A screw lift raises a robot's lamp mast. A block at each end holds its screw and guide rods; one design should serve both ends. Datum: the screw's axis, in the face toward the carriage.

- Screw bearings: 8 x 22 x 7 mm, two stacked at the foot, one at the top. At the foot the screw's end passes through, with a 12 mm spacer round it.
- Guide rods: 12 mm ground, 45 mm to each side, entering 12 mm. At the foot they must be locked.
- Mounting: M5 screws, 60 mm to each side, parallel to the screw.
- An M8x1 proximity switch, 28 mm to one side, looks at the carriage.
- The mast's face passes 19 mm behind the axis.
- Axial force: 350 N at most.

Bearings and rods must be in line from block to block. 400 a year.

Alignment is the point, so the bearing seat and both rod seats open in one face and are bored in one set-up. That means milling, from 6061 flat bar, then anodising.

The block measures 136 x 30 x 18 mm. Its 30 mm depth leaves 4 mm to the passing mast. The bearing seat is 14 mm deep for the pair; at the top a single bearing uses part of it. A 4 mm shoulder with a 19 mm hole remains, which clears the spacer and carries 350 N at 3.6 MPa.

Between its screws the block is a 120 mm beam: 350 x 120 / 4 = 10.5 N m. Beside the bearing only 8 mm of width is left, which gives 24 MPa even without counting the shoulder.

The rods sit in 12 mm deep bores. An M4 cross hole at half that depth takes the set screw that locks each one.

The model, in CadQuery:

```python
"""End block. Takes the rods and the screw's bearings in its face at z = 0; one stands at each end of the lift."""

import cadquery as cq

ROD_D = 12
ROD_X = 45
ROD_SEAT = 12
END_BLOCK = (136, 30, 18)
END_BOLT_X = 60
SWITCH_X = 28
SCREW_BEARING = (8, 22, 7)
PRESS = 0.02
CLEAR = {3: 3.4, 4: 4.5, 5: 5.5, 6: 6.6}

block = (
    cq.Workplane("XY", origin=(0, 0, -END_BLOCK[2]))
    .box(*END_BLOCK, centered=(True, True, False))
    .faces(">Z").workplane(origin=(0, 0, 0))
    .cboreHole(SCREW_BEARING[1] - 3, SCREW_BEARING[1] - PRESS, 2 * SCREW_BEARING[2])
    .faces(">Z").workplane(origin=(0, 0, 0))
    .pushPoints([(-ROD_X, 0), (ROD_X, 0)])
    .cboreHole(8, ROD_D, ROD_SEAT)
    .faces(">Z").edges("%CIRCLE").chamfer(0.5)
    .faces(">Z").workplane(origin=(0, 0, 0))
    .pushPoints([(-END_BOLT_X, 0), (END_BOLT_X, 0)])
    .hole(CLEAR[5])
    .faces(">Z").workplane(origin=(0, 0, 0))
    .pushPoints([(SWITCH_X, 0)])
    .hole(8)
)

side_holes = (
    cq.Workplane("XZ", origin=(0, 0, -ROD_SEAT / 2))
    .pushPoints([(-ROD_X, 0), (ROD_X, 0)])
    .circle(4 / 2)
    .extrude(END_BLOCK[1] / 2)
)

result = block.cut(side_holes)
```
